- A therapist steers a wheeled gait trainer by a bow handle on each of two upright posts. This part backs up the post wall where the handle is screwed on.
- Post: square steel tube 40 x 40 x 2 mm, 36 mm inside, open at the top until a plug goes in.
- Datum: the lower handle screw. The second is 150 mm above it. Both are M8, with their heads inside the post and their threads in the handle's 25 mm tube ends.
- The plug's lower end is 194 mm above the datum. A 14 mm screw head sits on the tube's centreline 40 mm above the datum.
- Load: 150 N sideways at the grip, 202 mm behind the post, which pulls each screw with about 1,200 N.
- Needed: 200 a year.

Each screw pulls 1,200 N through a tube wall only 2 mm thick. I put a flat steel bar inside the post, under the screw heads. At 5 mm thick, bar and wall are 17 times as stiff as the wall alone, even counted as two loose leaves (125 + 8 against 8).

The bar is 32 mm wide in a 36 mm tube. It slides in past the corner radii and still bears on the wall to within 2 mm of each side, where the tube is stiff. It is 210 mm long and ties both screws together, from 20 mm below the lower one to 190 mm above it, just short of the plug. At 5 mm it also stays clear of the screw head on the centreline.

S235 matches the post, so the bar can be TIG welded through the open top and coated with it. It is laser-cut, with two 9 mm holes.

The part in CadQuery (millimetres):

```python
"""Handle backing. The origin is at the lower screw; y runs up the post, and z toward the wall that carries the handle."""

import cadquery as cq

HANDLE_Z = (970, 1120)
BACKING = (32, 210, 5)  # stiffens the post behind each handle
CLEAR = {3: 3.4, 4: 4.5, 5: 5.5, 6: 6.6, 8: 9}

width, length, t = BACKING
bar = (
    cq.Workplane("XY")
    .center(0, length / 2 - 20)
    .rect(width, length)
    .extrude(t)
    .edges("|Z")
    .fillet(2)
)
bar = bar.cut(
    cq.Workplane("XY")
    .pushPoints([(0, 0), (0, HANDLE_Z[1] - HANDLE_Z[0])])
    .circle(CLEAR[8] / 2)
    .extrude(t)
)

result = bar
```
